Leads run down the back of a walking machine's left thigh, and this cover shields the lower stretch of them. Zero is the joint to the cover above, on the thigh bar's centre line; the bar's rear face is 32 mm behind it.

At the joint the outer skin must meet the upper cover's creases at about (81, 53), (83, 107), (62, 127) and (−14, 133) mm, counted outward and back. The side cover's edge runs from (82, 47), 12 mm down, to (65, 22), 106 mm down. M3 threads sit in the bar's rear face, 29 and 105 mm down. The leads reach up to about 120 mm back, just below the joint. The knee drive's drum begins 156 mm down.

It takes knocks, no steady load. Three a year, indoors; the screws must be reached from outside.

The skin has to change section all the way down, and only three are made each year, so I print it in PETG and paint it. A mould for such a shape would never pay.

It is an open shell with a 2.5 mm wall, drawn through creased sections that taper toward the knee. It ends 141 mm below the joint, 15 mm short of the drum, and starts 0.15 mm below the joint so that paint and print errors don't jam the two covers.

The bar is far inside the skin. Two 10 mm posts therefore reach in from the wall to its rear face, roughly 95 and 70 mm long. Each has a 3.4 mm hole and a 6.4 mm shaft for the screw's head, which bears 3 mm above the post's foot. The screw stays short and clamps only that foot, not the long post.

The model, in CadQuery:

```python
"""Left lower rear cover.

x runs outward from the machine's middle, y back from the thigh bar's centre line, z up from the hip axis.
The brief's zero, at the joint to the upper cover, is x = 226, y = 0, z = -215.
"""

import math
import cadquery as cq

WALL = 2.5  # of all covers


def cos(degrees):
    return math.cos(math.radians(degrees))


def soft_line(points, blend):
    """Edges through points, each corner blended over up to that length."""
    edges, start = [], points[0]
    for back, p, on in zip(points, points[1:], points[2:]):
        a, b = (p + (q - p) * min(0.4, blend / (q - p).Length) for q in (back, on))
        edges += [cq.Edge.makeLine(start, a), cq.Edge.makeBezier([a, p, b])]
        start = b
    return [*edges, cq.Edge.makeLine(start, points[-1])]


def more_rows(rows, count):
    """More rows (w, point, point, ...), closer toward the ends, on curves that never overshoot the given ones."""
    flat = [[v for p in row[1:] for v in p] for row in rows]
    steps = [b[0] - a[0] for a, b in zip(rows, rows[1:])]
    rates = [[(v - u) / h for u, v in zip(a, b)] for a, b, h in zip(flat, flat[1:], steps)]
    slopes = [rates[0], *([2 * p * q / (p + q) if p * q > 0 else 0 for p, q in zip(a, b)] for a, b in zip(rates, rates[1:])), rates[-1]]
    for i in range(count):
        w = rows[0][0] + sum(steps) * (1 - cos(180 * i / (count - 1))) / 2
        k = max(j for j in range(len(steps)) if (w - rows[j][0]) / steps[j] > -1e-9)
        t, h = (w - rows[k][0]) / steps[k], steps[k]
        r = [(1 + 2 * t) * (1 - t) ** 2 * a + t * (1 - t) ** 2 * h * p + t * t * (3 - 2 * t) * b + t * t * (t - 1) * h * q for a, b, p, q in zip(flat[k], flat[k + 1], slopes[k], slopes[k + 1])]
        yield w, list(zip(r[::2], r[1::2]))


def channel(rows, blend, count=26):
    """A cover of open section lofted along z. A row gives its creases anticlockwise, on the outside."""
    wires = []
    for z, line in more_rows(rows, count):
        ways = [cq.Vector(b[0] - a[0], b[1] - a[1], 0).normalized() for a, b in zip(line, line[1:])]
        inward = [(a + b) * (1 / (1 + a.dot(b))) for a, b in zip([ways[0], *ways], [*ways, ways[-1]])]
        outer = [cq.Vector(x, y, z) for x, y in line]
        inner = [cq.Vector(x - WALL * n.y, y + WALL * n.x, z) for (x, y), n in zip(line, inward)][::-1]
        wires.append(cq.Wire.assembleEdges([
            *soft_line(outer, blend),
            cq.Edge.makeLine(outer[-1], inner[0]),
            *soft_line(inner, blend - 1),
            cq.Edge.makeLine(inner[-1], outer[0]),
        ]))
    return cq.Workplane(obj=cq.Solid.makeLoft(wires))


COVER_SPLIT = -215  # height of the joint; the rear cover is in two halves, to fit the printer
MEMBER_HALF = 32

THIGH_REAR = ((-356, (283, 8), (285, 62), (266, 82), (206, 92)), (-300, (293, 35), (296, 82), (276, 101), (208, 116)), (-240, (304, 49), (306, 100), (285, 120), (211, 130)),
              (-135, (316, 66), (318, 126), (296, 146), (217, 140)), (-45, (322, 85), (321, 150), (299, 168), (222, 146)), (-10, (322, 99), (319, 148), (302, 164), (268, 158)),
              (26, (320, 105), (319, 126), (310, 136), (296, 134)), (60, (316, 94), (315, 104), (309, 110), (299, 109)))
REAR_SCREWS = [(226, -244), (226, -320)]  # (x, z) of the lower half

skin = channel(THIGH_REAR, 12)
cover = skin

# Posts from their feet out to the cover's wall
for x, z in REAR_SCREWS:
    post = (
        cq.Workplane("XZ", origin=(x, MEMBER_HALF, z))
        .circle(5)
        .extrude(-160)
        .cut(skin.translate((0, 1, 0)))
        .solids("<Y")
    )
    cover = cover.union(post)

# They take an M3 screw from outside, its head 3 above the foot
shanks = cq.Workplane("XZ", origin=(0, MEMBER_HALF, 0)).pushPoints(REAR_SCREWS).circle(1.7).extrude(-3)
heads = cq.Workplane("XZ", origin=(0, MEMBER_HALF + 3, 0)).pushPoints(REAR_SCREWS).circle(3.2).extrude(-157)
cover = cover.cut(shanks).cut(heads)

# The lower half of the long cover
upper = cq.Workplane("XY", origin=(180, -150, COVER_SPLIT - 0.15)).box(220, 350, 415.15, centered=False)
result = cover.cut(upper)
```
